The shoulder turret of a robot arm carries cables, a small battery and a motor's end on its far side. This cover shields them from hands, gel and disinfectant.

Datum: the turret's underside on the base axis; x forward, y up, both seen from the near side. Heights count outward from the cheek's face.

- The cover's edge follows the cheek's rim: R62 round the shoulder at (15, 204), hollow R28 at (−77, 160), R20 at (−60, 110) and (−60, 20), R3 at (43, 3), hollow R100 at (146, 106), joined by tangents.
- M3 threads, flush with the face: (39.5, 117), (21, 7), (−55, 7), (−65, 123), (18.6, 254.9), (−35.9, 207.6), (57.3, 175.5).
- Contents: the cables and their tie stand 14 mm high near x = 14, from y = 90 up to the shoulder; the motor's end stands 7 mm high.
- The turret's front is round, so its lower front corner should not stand out.
- Ten a year.

The cables set the depth: 14 mm high, under a room of 20 mm, in a shell 22.5 mm deep. The wall is about 2.5 mm.

PA12, powder printed and painted, suits ten a year, which are too few to pay for a mould. The shape itself would leave a mould easily: the skin draws in by 17 mm as it rises, and the screw posts inside stand the same way. The rounding sheds liquid and leaves no ledge for gel, and the screws' wells are plugged.

Seven posts of 9 mm stand on the cheek's threads, three of them round the shoulder, where the cover would otherwise span more than 130 mm unheld. Each screw clamps 4 mm of plastic straight onto metal, with its head down a 6.2 mm well. Left open, the seven wells would be 12 to 15 mm deep and hold gel and disinfectant, so each is closed with a plug of 6.5 mm silicone cord over its screw, cut flush with the skin. The cord is pushed in beside a thin wire, which lets the air out and is then drawn. To take the cover off, the plugs are pulled out with a hook; new ones are cut when it goes back on.

A slanting plane takes the top off toward the lower front corner, so the cover falls away with the turret's round front. The room below it is cut by a parallel plane 2.5 mm deeper, which keeps the wall even.

The part in CadQuery (millimetres):

```python
"""Turret far cover; z = 0 on the cheek's face, and the cover rises from it toward -z."""

import math
import cadquery as cq


def polar(radius, angle, centre=(0, 0)):
    return (centre[0] + radius * math.cos(math.radians(angle)), centre[1] + radius * math.sin(math.radians(angle)))


PAD_T = 20
SHOULDER_X, SHOULDER_Z = 15, 330
CLEAR = {2.5: 2.9, 3: 3.4, 4: 4.5, 5: 5.5, 6: 6.6, 8: 9}
COUNTERBORE = {3: 6.2, 4: 8, 5: 9.5}
R25_CIRCLE, R25_SCREWS = 102, 12
J2_CLOCK = 26
BASE_H = 143
TURRET_Z = BASE_H + 3
SHOULDER = (SHOULDER_X, SHOULDER_Z + PAD_T - TURRET_Z)
TURRET_BACK = [(-60, 110, 20), (-60, 20, 20)]
TURRET_HEAD = [(*SHOULDER, 62), (-77, 160, -28)]
TURRET_COVER = [(43, 3, 3), (146, 106, -100), *TURRET_HEAD, *TURRET_BACK]
TURRET_COVER_SCREWS = [(39.5, 117), (21, 7), (-55, 7), (-65, 123)]
HEAD_HOLES = (2, 5, 10)
HEAD_SCREWS = [polar(R25_CIRCLE / 2, J2_CLOCK + k * 360 / R25_SCREWS, SHOULDER) for k in HEAD_HOLES]
BOSS_R = 4.5
COVER_SKIN = [(0, 0), (6.5, 1), (14, 5), (22.5, 17)]
COVER_ROOM = [(-1, 2.5), (6, 3.5), (12.5, 7), (20, 17.5)]
COVER_SEAT = 4


def outline(chain, inset=0, z=0, least=0):
    """The wire around a chain of circles, drawn in by inset; outer corners keep the radius `least`."""
    lines = []
    for (x0, y0, r0), (x1, y1, r1) in zip(chain, chain[1:] + chain[:1]):
        angle = math.atan2(y1 - y0, x1 - x0) - math.acos((r0 - r1) / math.hypot(x1 - x0, y1 - y0))
        normal = cq.Vector(math.cos(angle), math.sin(angle), 0)
        lines.append((normal, normal.x * x0 + normal.y * y0 + r0 - inset))
    arcs = []
    for k, (x, y, r) in enumerate(chain):
        (a, da), (b, db) = lines[k - 1], lines[k]
        radius, centre = (r - inset if r < 0 else max(r - inset, least)), cq.Vector(x, y, z)
        if radius != r - inset:
            cross = a.x * b.y - a.y * b.x
            centre = cq.Vector(((da - radius) * b.y - (db - radius) * a.y) / cross, ((db - radius) * a.x - (da - radius) * b.x) / cross, z)
        arcs.append((centre + a * radius, cq.Vector(-a.y, a.x, 0), centre + b * radius))
    edges = []
    for (start, way, end), following in zip(arcs, arcs[1:] + arcs[:1]):
        if (end - start).Length > 1e-6:
            edges.append(cq.Edge.makeTangentArc(start, way, end))
        edges.append(cq.Edge.makeLine(end, following[0]))
    return cq.Wire.assembleEdges(edges)


def pins(points, d, z0, z1):
    return cq.Workplane("XY", origin=(0, 0, z0)).pushPoints(points).circle(d / 2).extrude(z1 - z0)


def crowned(chain, skin, z=0, least=2):
    """A smooth solid over an outline that draws in as it rises."""
    return cq.Workplane(obj=cq.Solid.makeLoft([outline(chain, inset, z + h, least) for h, inset in skin]))


screws = TURRET_COVER_SCREWS + HEAD_SCREWS
facet = cq.Workplane(cq.Plane(origin=(-12, 0, COVER_SKIN[-1][0]), normal=(0.13, -0.05, 1)))  # the lower front corner falls away toward the round front

room = (
    crowned(TURRET_COVER, COVER_ROOM)
    .cut(facet.workplane(offset=-2.5).rect(800, 800).extrude(100))
    .cut(pins(screws, 2 * BOSS_R, -2, 30))
)

cover = (
    crowned(TURRET_COVER, COVER_SKIN)
    .cut(facet.rect(800, 800).extrude(100))
    .cut(room)
    .cut(pins(screws, CLEAR[3], 0, COVER_SEAT))
    .cut(pins(screws, COUNTERBORE[3], COVER_SEAT, 30))  # closed over the screw with 6.5 mm silicone cord, cut flush
)

result = cover.mirror("XY")
```
